We need the feet of a floor stand that carries a prosthetic arm beside a chair. Three identical feet lie flat on the floor, and each butts squarely against a cross member of 40 x 40 mm slotted profile (8 mm slots). An angle bracket in one or both corners joins them, with an M8 screw into a slot nut 22 mm from the joint. A plastic cap with a ribbed peg of about 6.9 mm closes the free end.

Each foot must support the stand at least 450 mm out from the cross member and reach no further than 550 mm. When the stand is about to tip, one free end can carry 100 N. It should not give more than 1 mm there, or the arm above sways. One person moves the stand, so keep each foot near 1 kg. Six a year, indoors.

The foot is a cantilever with a slot for the bracket, so the cross member's own stock suits it: 40 x 40 mm slotted profile in 6063-T6, sawn square. I cut it to 500 mm, in the middle of the allowed reach.

The section has a second moment of about 104,000 mm⁴. With 100 N at the end it bends 100 x 500³ / (3 x 70,000 x 104,000) = 0.6 mm, and the stress at the root is 50,000 / 5,200 = 10 MPa. Stiffness decides here, not strength.

The area is about 690 mm², so a foot weighs 0.93 kg. The slots run the full length on all four sides, so the bracket's nut slides in from an end and the foot needs no drilled holes. The 6.8 mm core takes the cap's peg as a push fit. A welded or machined foot would add work and gain nothing at six a year.

The model, in build123d:

```python
"""Foot rail, drawn upright: z runs along the foot from the cross member (z = 0) to the free end."""

from build123d import *

PROFILE_CORE = 6.8
PROFILE_SIDE = [(18.5, 20), (4.1, 20), (4.1, 15.7), (11, 15.7), (11, 13), (5.5, 7.5)]
PROFILE_CELL, PROFILE_CELL_AT = 5.6, 15.4
RAIL_LENGTH = 500


def profile_outline():
    side = PROFILE_SIDE + [(-x, y) for x, y in PROFILE_SIDE[::-1]]
    return [p for turn in (lambda x, y: (x, y), lambda x, y: (-y, x), lambda x, y: (-x, -y), lambda x, y: (y, -x)) for p in (turn(*q) for q in side)]


length = RAIL_LENGTH

with BuildPart() as piece:
    with BuildSketch():
        Polygon(*profile_outline(), align=None)
        Circle(PROFILE_CORE / 2, mode=Mode.SUBTRACT)
        with GridLocations(2 * PROFILE_CELL_AT, 2 * PROFILE_CELL_AT, 2, 2):
            Rectangle(PROFILE_CELL, PROFILE_CELL, mode=Mode.SUBTRACT)
    extrude(amount=length)

result = piece.part
```
